Two driven wheels carry a 215 g toy car over desks, floors and play mats. Each needs a tyre.

1. It fits a plastic hub with a drum 15 mm wide, whose outer edge is rounded to 1.6 mm. The drum is 37.5 mm in diameter near its inboard face and drafted to 37.1 mm at its outer face.
2. Rolling diameter is 43 mm, because the axle is 21.5 mm above the floor.
3. The chassis edge is 15.5 mm inboard of the wheel's middle plane.
4. A wheel normally carries about 1 N, and 10 N when someone presses on the car. The motor can stall at 0.055 N m.
5. It must grip smooth floors, stay on the drum in spot turns, and go on by hand without glue.
6. Quantity: 40,000 a year.

Grip and fitting without glue both ask for a soft, stretchy material, so I press the tyre in natural rubber.

It is a U-section shell, 19 mm wide. Its seat is 0.4 mm smaller in radius than the drum's inboard end, a stretch of 0.4 / 18.35 = 2.2%, and 0.2 mm smaller than its outer end, a stretch of 0.2 / 18.35 = 1.1%. This keeps it tight. Sidewalls 2 mm thick reach in to a radius of 13.75 mm and lock over both faces of the drum, so side forces can't push the tyre off. To go on, their edge stretches from 13.75 to 18.75 mm, or 36%, which this rubber takes.

Twenty wavy grooves, 2.5 mm wide and 1.3 mm deep, cross the tread and leave 1.6 mm of rubber under them at the crown. A 1 mm rib bridges each groove in the middle of the tread, 0.4 mm below the crown. The mould parts along this line.

The tyre is 42.5 mm across when moulded, because it grows on the drum. The middle of the drum stretches the seat from 18.35 to 18.66 mm in radius; the rubber thins by some 0.05 mm, so the crown moves out by about 0.25 mm and the wheel rolls on 43 mm. Moulded at 43 mm, it would roll on 43.5 mm and miss the rolling diameter by 0.5 mm.

The part in build123d (millimetres):

```python
"""Tyre. A thin U-section shell that is stretched over the hub's drum."""

from build123d import *

WHEEL_R = 21.5
MOULDED_R = WHEEL_R - 0.25  # the drum stretches the crown out to WHEEL_R
WHEEL_W = 19
TYRE_BORE_R, SIDEWALL, TREAD_DEPTH = 13.75, 2, 1.3
SHOULDER = ((9.2, 18.15), (6.2, 20.85))  # half width and radius where the shoulder begins and ends, as moulded
GROOVES, GROOVE_W, WAVE, TREAD_RIB_W, TREAD_RIB_SUNK = 20, 2.5, 1.2, 1, 0.4
HUB_R = 18.75
HUB_EDGE_R = 1.6
TYRE_STRETCH = 0.4
HUB_W = WHEEL_W - 2 * SIDEWALL


def tyre_section(sunk):
    """The tyre's section with its crown and shoulders sunk by so much."""
    (wall_w, wall_r), (crown_w, crown_r) = SHOULDER
    side = WHEEL_W / 2
    with BuildSketch(Plane.XZ) as section:
        with BuildLine():
            crown = ThreePointArc((crown_r - sunk, -crown_w + sunk / 3), (MOULDED_R - sunk, 0), (crown_r - sunk, crown_w - sunk / 3))
            for end, way in ((0, -1), (1, 1)):
                shoulder = TangentArc(crown @ end, (wall_r - sunk / 2, way * (wall_w + sunk / 20)), tangent=(crown % end) * way)
                Line(shoulder @ 1, (TYRE_BORE_R, way * side))
            Line((TYRE_BORE_R, -side), (TYRE_BORE_R, side))
        make_face()
    return section.sketch


def tread_groove():
    """One wavy groove across the tread, on +x; a thin rib stays standing in its middle."""
    half = WHEEL_W / 2
    with BuildPart() as groove:
        with BuildSketch(Plane.YZ.offset(TYRE_BORE_R + 2)):
            with BuildLine():
                for edge in (-GROOVE_W / 2, GROOVE_W / 2):
                    ThreePointArc((edge, -half), (edge - WAVE, -half / 2), (edge, 0))
                    ThreePointArc((edge, 0), (edge + WAVE, half / 2), (edge, half))
                for end in (-half, half):
                    Line((-GROOVE_W / 2, end), (GROOVE_W / 2, end))
            make_face()
        extrude(amount=WHEEL_R - TYRE_BORE_R, dir=(1, 0, 0))
        revolve(tyre_section(TREAD_DEPTH), axis=Axis.Z, mode=Mode.SUBTRACT)
        Cylinder(MOULDED_R - TREAD_RIB_SUNK, TREAD_RIB_W, rotation=(0, 0, 180), mode=Mode.SUBTRACT)
    return groove.part


section, groove = tyre_section(0), tread_groove()
with BuildPart() as tyre:
    revolve(section, axis=Axis.Z)
    with PolarLocations(0, GROOVES, start_angle=180 / GROOVES):
        add(groove, mode=Mode.SUBTRACT)
    with BuildSketch(Plane.XZ) as seat:
        Rectangle(HUB_R - TYRE_STRETCH, HUB_W, align=(Align.MIN, Align.CENTER))
        fillet(seat.vertices().group_by(Axis.X)[-1], HUB_EDGE_R - TYRE_STRETCH)
    revolve(axis=Axis.Z, mode=Mode.SUBTRACT)

result = tyre.part
```
